A covered duct in a hall floor holds a live conductor rail. It is made in two halves; this half supports the cover and closes the side behind the rail. Sizes are from the track's centre line (x) and the floor (z).

- The cover's edge lies at x = 50, flush with the floor.
- A bar 40 wide and 20 high carries the cover. It lies at x = 6 to 46 with its underside at z = −34. A truck wheel of 10 kN comes down through it and must pass into the screed below.
- Under the bar, the rail's hangers reach out to x = 5.
- The other half's floor plate ends at x = 6, between z = −116 and −120.
- Wet screed is poured against the outside and finished level with the floor.
- Each length is 2,800 mm; ten are needed a year.

The screed must not leak in, so I want one sheet from floor level to the bottom with no seam. It is 4 mm S235, laser-cut and folded three times.

From the top it has a 32 mm lip, level with the floor, that gives the screed an edge to finish against. A wall drops 34 mm at x = 50, a step runs in to x = 6, and a second wall goes down to −120, where it covers the edge of the other half's floor plate.

The cover's bar lies on the step. The step is backed by screed, so the wheel load goes straight through and the sheet need not carry it in bending. The bend in the step's corner has an inner radius of 4 mm, which just fits the 4 mm between the bar and the upper wall. The lower wall clears the hangers by 1 mm. The cover has no such play: its edge in the brief and the upper wall both lie at x = 50, so a fold that is slightly out, or the paint alone, will jam it. The wall can't move out, because the track's sleepers stand against its back at x = 54. I have therefore asked the cover's designer to cut the cover 2 mm narrower on this side, to x = 48; it still covers the whole bar.

The model, in FreeCAD:

```python
"""Duct side: the lip, the step that carries the cover's bar (the ledge), and the wall behind the conductor rail.

x is the brief's x. y is up: it is the brief's z, with the floor at y = 0. The length runs along z, half to each side of z = 0.
"""

import FreeCAD as App
import Part
from FreeCAD import Vector

PANEL_L = 2800
DUCT_W = 100
DUCT_LIP = 32
DUCT_T = 4
DUCT_FLOOR = -116
DUCT_WALL_X = 6
COVER_T = 10
LEDGE_H = 20
CARRIER_T = 4
LEDGE_TOP = -COVER_T - CARRIER_T
DUCT_STEP = LEDGE_TOP - LEDGE_H


def folded(t, *corners):
    """The section of a folded sheet: one face runs through the corners, the metal lies to its left, and the inner radius is t."""
    line = [Vector(x, y, 0) for x, y in corners]
    runs = [(b - a).normalize() for a, b in zip(line, line[1:])]
    lefts = [Vector(-d.y, d.x, 0) for d in runs]
    chains = []
    for depth in (0, t):
        chain = []
        start = line[0] + lefts[0] * depth
        for p, a, b in zip(line[1:-1], lefts, lefts[1:]):
            # both arcs of a bend share a centre, on the inner side of the sheet
            to_centre = 2 * t if a.cross(b).z > 0 else -t
            centre = p + (a + b) * (to_centre / (1 + a.dot(b)))
            first, middle, last = [centre + n * (depth - to_centre) for n in (a, (a + b).normalize(), b)]
            chain.append(Part.LineSegment(start, first).toShape())
            chain.append(Part.Arc(first, middle, last).toShape())
            start = last
        chain.append(Part.LineSegment(start, line[-1] + lefts[-1] * depth).toShape())
        chains.append(chain)
    front, back = chains
    head, tail = [Part.LineSegment(p, p + left * t).toShape() for p, left in ((line[0], lefts[0]), (line[-1], lefts[-1]))]
    return Part.Face(Part.Wire(front + [tail] + back[::-1] + [head]))


w = DUCT_W / 2
section = folded(DUCT_T, (w + DUCT_LIP, 0), (w, 0), (w, DUCT_STEP), (DUCT_WALL_X, DUCT_STEP), (DUCT_WALL_X, DUCT_FLOOR - DUCT_T))
side = section.translated(Vector(0, 0, -PANEL_L / 2)).extrude(Vector(0, 0, PANEL_L))

result = side
Part.show(result)
```
